A tracked cart's chain is tightened by sliding its end wheel backwards. This part holds the inner end of that wheel's axle to the hull wall. Datum: the axle's foremost position; x runs back, z up.

- The axle slides 50 mm along x. Its shank is 12 mm thick. Its head, 20 across flats and 2.7 thick, lies in the slot of a 3 mm backing plate on the wall. It must not pull out, and is clamped against this part once the chain is tight.
- Load: 380 N along x.
- Four M6 bolts of the outer bracket pass through at x = -93 and -69, z = ±14.
- Two M5 screws, at x = 38, z = ±23, reach nuts in the wall.
- The wheel's yoke slides along with the axle, 3 mm outside the backing plate. The clamp presses this part between the yoke and the head.
- The track's blocks pass 4 mm outside the backing plate, and can wander 1.7 mm to either side. They run round the axle at a distance of 49.6 mm or more; with a new chain tight, the axle stands at x = 19.8.
- Mud and water. We need 100 a year.

The head has to stay behind something that the shank can slide in, so this is a flat plate with a slot. It is laser cut from 3 mm S235 and powder coated; 3 mm fills the space between the backing plate and the yoke. The track's blocks can come within 4 - 1.7 = 2.3 mm of the backing plate, so they must not pass over this part. Its rear end stays inside their loop: with a new chain tight it ends 19.8 + 49.6 - 66 = 3.4 mm short of them, and the gap grows as the chain wears and the axle moves back.

The slot is 12.3 mm wide, 0.3 more than the shank, with 50 mm between the centres of its ends. The head's 20 mm flats overlap it by 3.8 mm above and below, which gives the clamp its seat.

The plate is 62 mm high and runs from x = -104 to 66. At the front it shares the bracket's four bolts, in 6.6 mm holes. Those alone would leave the slotted end free to lift off the wall as the axle is clamped, so the two M5 screws hold it beside the slot, with 14 mm of metal between hole and slot.

The rear end is rounded. The shape is symmetrical, so one blank serves both sides of the cart.

The model, in CadQuery:

```python
"""Idler guide, drawn 166 mm below its place on the cart's left wall: the brief's x = 0 is x = 390 here, z is the same, and the face on the backing plate is y = -123."""

import cadquery as cq

PLATE = 3
BEND_RADIUS = 4
PLATE_BEND = PLATE + BEND_RADIUS
CLEAR = {2: 2.4, 2.5: 2.9, 3: 3.4, 4: 4.5, 5: 5.5, 6: 6.6}  # ISO 273 medium
HALF = 120  # half the width over the walls
WHEEL_BEARING = (12, 28, 8)  # 6001
SLOT_PLAY = 0.3
BRACKET_FRONT = 286
BRACKET_H = 48
BRACKET_BOLT_X = (297, 321)
BRACKET_BOLT_Z = 14
IDLER_SLOT = (390, 440)
IDLER_PLATE_H, GUIDE_END, GUIDE_SCREW = BRACKET_H + 2 * PLATE_BEND, 456, (428, 23)  # behind the idler

BRACKET_BOLTS = [(x, s * BRACKET_BOLT_Z) for x in BRACKET_BOLT_X for s in (-1, 1)]
GUIDE_SCREWS = [(GUIDE_SCREW[0], s * GUIDE_SCREW[1]) for s in (-1, 1)]


def make_idler_guide():  # takes the axle's inner end, and with it half of the chain's pull, straight into the wall
    half = IDLER_PLATE_H / 2
    slot_width = WHEEL_BEARING[0] + SLOT_PLAY
    return (
        cq.Workplane("XZ", origin=(0, -HALF - PLATE, 0))
        .center((BRACKET_FRONT + GUIDE_END) / 2, 0)
        .rect(GUIDE_END - BRACKET_FRONT, IDLER_PLATE_H)
        .extrude(PLATE)
        .edges("|Y and <X")
        .fillet(6)
        .edges("|Y and >X")
        .fillet(half - 1)
        .faces("<Y")
        .workplane(origin=(0, 0, 0))
        .pushPoints([(sum(IDLER_SLOT) / 2, 0)])
        .slot2D(IDLER_SLOT[1] - IDLER_SLOT[0] + slot_width, slot_width)
        .cutBlind(-PLATE)
        .pushPoints(BRACKET_BOLTS)
        .hole(CLEAR[6])
        .pushPoints(GUIDE_SCREWS)
        .hole(CLEAR[5])
    )


result = make_idler_guide()
```
